This panel closes the rear of a small transport robot and guides a charging plug to its connector. Datum: the plug's axis on the flat rear face of a steel bracket; x to the robot's right, z up.

The bracket has 3.4 mm holes at x ±167, z −28 and +30, a 70 × 30 connector opening at the datum, a 22 mm stop button (30 mm head, 20 mm high over its seat) at (−124, +4) and a 58 × 18 socket block at (114, 0). The plug may arrive 15 mm off sideways and 8 mm off in height.

The panel fills a shell opening of 357.2 × 75.2, centred at z +1. The shell is bowed at a radius of 468 and stands 45.7 mm behind the bracket at the middle. An 84 × 26 flap over the sockets tips on 3 mm pins at x 112, z −3, 22.7 mm behind the bracket, turned 14° with the bow.

Indoors; people push the button with up to 150 N. 800 a year.

Deep pockets, bosses and a bowed face in one piece point to injection moulding, and 800 a year supports a tool. I use flame-retardant ABS with 3 mm walls and 1.5 mm inside radii.

The funnel narrows from about 103 × 49 at the face to the connector's 70 × 30. That catches 16 mm of error sideways and 9 mm in height, and the slope is ample draft. The stop button sits in a pocket, so it doesn't stand out. The pocket's 3 mm floor lies flat on the bracket, which takes the 150 N.

Four bosses with 2.4 mm pilots, 8 mm deep, take 2.9 mm tapping screws through the bracket. The outline is 356 × 74, which leaves 0.6 mm all round.

Two posts just outside the flap opening carry the hinge pins in 3.1 mm holes, drilled in a jig because they lie across the mould's draw. The funnel and the panel's edge block a straight drill, so an angle head drills them from inside the flap opening. The sill is relieved behind the flap, whose lower edge swings inward.

The model, in CadQuery:

```python
"""Rear panel, drawn in its place on the robot: x to the right, y forward, z up, with the origin on the floor between the drive wheels.
The brief's datum, the plug's axis on the bracket's rear face, lies at (0, -273, 130)."""

import cadquery as cq
from math import radians, sqrt, tan

RIGHT, LEFT = 1, -1
SIDES = (RIGHT, LEFT)
BASE_TOP = 45
WALL_TOP = 190
BASE_PLAN = (222, 331, 480, 106)  # half width, length, bow radius, corner radius
WAIST_PLAN = (210, 315, 490, 92)
WALL = 3
INSIDE_R = WALL / 2  # where two walls of a moulding meet
SHELL_SETBACK = 0.5
RECESS = ((329, 76), (320, 92), (316.6, 191))  # length, z of the hollow round the panel
PANEL_HALF_W = 178
PANEL_BOTTOM = 94
PANEL_TOP = 168
PANEL_R = 10
PANEL_SUNK = 1
PANEL_BACK = 273
PANEL_BOSSES = [(s * 167, z) for s in SIDES for z in (102, 160)]
PANEL_PILOT = 8  # depth in the bosses
FUNNEL_Z, FUNNEL_MOUTH, FUNNEL_THROAT = 130, (108, 50, 4), (70, 30, 2)
STOP_AT = (-124, 134)
STOP_POCKET, STOP_HOLE = (66, 40, 17), 22.3  # IEC 60947-5-1 panel hole
FLAP_AT, FLAP_SIZE, FLAP_NOTCH, FLAP_GAP = (114, 130), (84, 26), (18, 2.5), 0.9
FLAP_BOW_R = 467  # of the panel's face at the flap's sill
FLAP_FACE_Y = -303.5
FLAP_SKEW = 14
FLAP_AXIS = (8, -3)
FLAP_BOSS = 50
FLAP_PIN_HOLE = 3.1
KNUCKLE_D = 7


def across(y, at=(0, 0)):
    """The upright plane at y; a sketch on it has the robot's x and z, and its normal points to the rear."""
    return cq.Workplane("XZ", origin=(at[0], y, at[1]))


def plan(sizes, z, inset=0, past=0):
    """The rear end of the body seen from above, running on past the axle."""
    half_w, length, bow_r, corner_r = (v - inset for v in sizes)
    cx = half_w - corner_r
    cy = length - bow_r + sqrt((bow_r - corner_r) ** 2 - cx ** 2)
    tx, ty = cx * bow_r / (bow_r - corner_r), length - bow_r + (cy - length + bow_r) * bow_r / (bow_r - corner_r)
    return (
        cq.Workplane("XY", origin=(0, 0, z))
        .moveTo(-half_w, -cy)
        .lineTo(-half_w, past)
        .lineTo(half_w, past)
        .lineTo(half_w, -cy)
        .tangentArcPoint((tx, -ty), relative=False)
        .threePointArc((0, -length), (-tx, -ty))
        .tangentArcPoint((-half_w, -cy), relative=False)
        .close()
        .val()
    )


def rounded(w, h, r):
    """A rectangle with round corners."""
    return cq.Sketch().rect(w, h).vertices().fillet(r)


def pocket(at, mouth, floor, y_mouth, y_floor, grow=0, floor_r=0):
    """A drafted hollow in the panel; mouth and floor are width, height and corner radius."""
    outer, inner = (rounded(w + 2 * grow, h + 2 * grow, r + grow) for w, h, r in (mouth, floor))
    depth = y_mouth - (y_floor - grow)
    hollow = (
        across(grow - y_floor, at)
        .placeSketch(inner, outer.moved(cq.Location((0, 0, depth))))
        .loft(ruled=True)
    )
    if floor_r:
        hollow = hollow.faces(">Y").edges().fillet(floor_r + grow)
    return hollow


def turned(*profile):
    """A solid of revolution about y through the points (diameter, y)."""
    return (
        cq.Workplane("XY")
        .polyline([(d / 2, y) for d, y in profile])
        .close()
        .revolve(360, (0, 0, 0), (0, 1, 0))
    )


def waist(inset):
    """The rear half of the waist, or what lies inset under its surface."""
    base = plan(BASE_PLAN, BASE_TOP, inset + SHELL_SETBACK, past=20)
    top = plan(WAIST_PLAN, WALL_TOP, inset, past=20)
    return cq.Workplane(obj=cq.Solid.makeLoft([base, top], True))


def recess(inset):
    """The hollow round the panel, sunk by a further inset."""
    _, length, bow_r, _ = BASE_PLAN
    edge = [(y - inset - length + bow_r, z - inset / 4) for y, z in RECESS]
    return (
        cq.Workplane("XZ")
        .polyline([*edge, (bow_r + 20, WALL_TOP), (bow_r + 20, edge[0][1])])
        .close()
        .revolve(70, (0, 0, 0), (0, 1, 0))
        .rotate((0, 0, 0), (0, 0, 1), 235)
        .translate((0, bow_r - length, 0))
    )


def panel_pockets(grow=0):
    """The hollows in the panel, or what lies grow behind their faces."""
    mouth, floor = BASE_PLAN[1] - 10, PANEL_BACK + WALL
    w, h, r = STOP_POCKET
    stop = pocket(STOP_AT, (w + 1, h + 1, r), (w - 2, h - 2, r - 1.5), mouth, floor, grow, INSIDE_R)
    funnel = pocket((0, FUNNEL_Z), FUNNEL_MOUTH, FUNNEL_THROAT, mouth, PANEL_BACK - 1 + grow, grow)
    return stop.union(funnel)


FLAP_FRAME = cq.Location((FLAP_AT[0], FLAP_FACE_Y, FLAP_AT[1]), (0, 0, 1), FLAP_SKEW)  # x along the flap, y into the robot


def flap_hinge(along):
    """A point on the flap's hinge."""
    return (FLAP_FRAME * cq.Location((along, *FLAP_AXIS))).toTuple()[0]


def flap_opening(grow=0):
    w, h = FLAP_SIZE
    opening = across(-PANEL_BACK, FLAP_AT).placeSketch(rounded(w + 2 * grow, h + 2 * grow, 1 + grow)).extrude(80)
    z = h / 2 - FLAP_NOTCH[1] + grow
    top = (FLAP_NOTCH[0] - 4 - 2 * grow) / 2
    bottom = top - 5 / tan(radians(50))
    notch = (
        across(-PANEL_BACK, FLAP_AT)
        .polyline([(-bottom, z), (bottom, z), (top, z + 5), (-top, z + 5)])
        .close()
        .extrude(80)
    )
    return opening.cut(notch)


def knuckle(along, length):
    """A drafted and cored post beside the flap that a hinge pin crosses."""
    tip = KNUCKLE_D / 2
    post = turned((0, -length), (KNUCKLE_D, -length), (KNUCKLE_D - 0.6, tip), (2.6, tip), (2.4, -4.5), (0, -4.5))
    return post.translate(flap_hinge(along))


def hinge_bore(d):
    bore = cq.Workplane("YZ", origin=(0, *FLAP_AXIS)).circle(d / 2).extrude(FLAP_BOSS + 4, both=True)
    return cq.Workplane(obj=bore.val().moved(FLAP_FRAME))


def flap_relief():
    """The sill falls away behind the flap, whose lower edge swings in and down."""
    sill, sections = FLAP_AT[1] - FLAP_SIZE[1] / 2 - FLAP_GAP, []
    for along in (-1, 0, 1):
        x = FLAP_AT[0] + along * (FLAP_SIZE[0] / 2 + 3)
        y = BASE_PLAN[2] - BASE_PLAN[1] - sqrt(FLAP_BOW_R ** 2 - x ** 2)
        points = [(x, y + 0.8, sill), (x, y + 5, sill - 4), (x, y + 5, sill + 3), (x, y + 0.8, sill + 3)]
        sections.append(cq.Wire.makePolygon([cq.Vector(*p) for p in points], close=True))
    return cq.Workplane(obj=cq.Solid.makeLoft(sections))


# all that lies outside the panel's hidden face
back = recess(PANEL_SUNK + WALL).union(panel_pockets(WALL))
rims = [edge for face in back.faces().vals() for wire in face.innerWires() for edge in wire.Edges()]
back = back.newObject(rims).fillet(INSIDE_R)

room = waist(PANEL_SUNK + WALL).cut(back)
for x, z in PANEL_BOSSES:
    room = room.cut(turned((0, 0), (6.4, 0), (7.4, -20), (0, -20)).translate((x, -PANEL_BACK, z)))
for side in SIDES:
    room = room.cut(knuckle(side * FLAP_BOSS, 12))

skin = (
    across(-PANEL_BACK, (0, (PANEL_TOP + PANEL_BOTTOM) / 2))
    .placeSketch(rounded(2 * PANEL_HALF_W, PANEL_TOP - PANEL_BOTTOM, PANEL_R))
    .extrude(80)
    .intersect(waist(PANEL_SUNK))
    .cut(recess(PANEL_SUNK))
    .cut(room)
    .cut(panel_pockets())
    .cut(across(-PANEL_BACK, STOP_AT).circle(STOP_HOLE / 2).extrude(WALL))
)
for x, z in PANEL_BOSSES:
    pilot = turned((0, 0), (2.4, 0), (2.4 - 0.02 * PANEL_PILOT, -PANEL_PILOT), (0, -PANEL_PILOT))
    skin = skin.cut(pilot.translate((x, -PANEL_BACK, z)))
skin = skin.cut(flap_opening(FLAP_GAP)).cut(flap_relief()).cut(hinge_bore(FLAP_PIN_HOLE))

result = skin
```
